If the friction clamp that holds a tool changer's arm on its upright shaft ever slips, this piece must stop arm and tools from falling. The shaft's end has a central 3/8-16 thread; the clamp's 30 mm bore runs on past it, and the clamp's flat underside lies 7 mm below the shaft's end. Screw heads on that underside leave a free circle of 44 mm. Weight and a jam together can press down with 1.6 kN. The place is wet with coolant and must offer nothing for chips to catch on, and 1,500 are needed each year.

The load is modest and the shape is round, so this is a turned disc of C45, blackened.

Its 42 mm diameter just fits inside the ring of screw heads. Against the 30 mm bore it leaves an annulus of about 560 mm² after chamfers, pressed with 1,600 / 560 = 2.9 MPa.

A 29.7 mm pilot, 6 mm long, enters the clamp's bore and centres the disc. It stops 1 mm short of the shaft's end, so the disc always seats on the clamp and not on the shaft.

One 3/8-16 screw holds it. The head sits in a counterbore 15 mm wide and 10 mm deep and does not stand out below. The 9 mm flange and the pilot together leave 5 mm under the head; sheared round a 14.3 mm head that is about 225 mm², or 7 MPa.

The part in CadQuery (millimetres):

```python
"""Keeper, pilot up. z = 0 is the disc's lower face; the clamp's underside rests on it at z = 9."""

import cadquery as cq

UNC_3_8 = (9.525, 1.588)
CLEAR = {UNC_3_8: 10}
LEAD_IN = 0.5
KEEPER_D, KEEPER_T, KEEPER_PILOT, KEEPER_POCKET = 42, 9, 6, (15, 10)
SHAFT_END_D = 30

keeper = (
    cq.Workplane("XY")
    .circle(KEEPER_D / 2)
    .extrude(KEEPER_T)
    .edges("%CIRCLE")
    .chamfer(LEAD_IN)
    .faces(">Z")
    .workplane()
    .circle((SHAFT_END_D - 0.3) / 2)
    .extrude(KEEPER_PILOT)
    .faces(">Z")
    .edges()
    .chamfer(LEAD_IN)
    .faces("<Z")
    .workplane()
    .cboreHole(CLEAR[UNC_3_8], *KEEPER_POCKET)
)

result = keeper
```
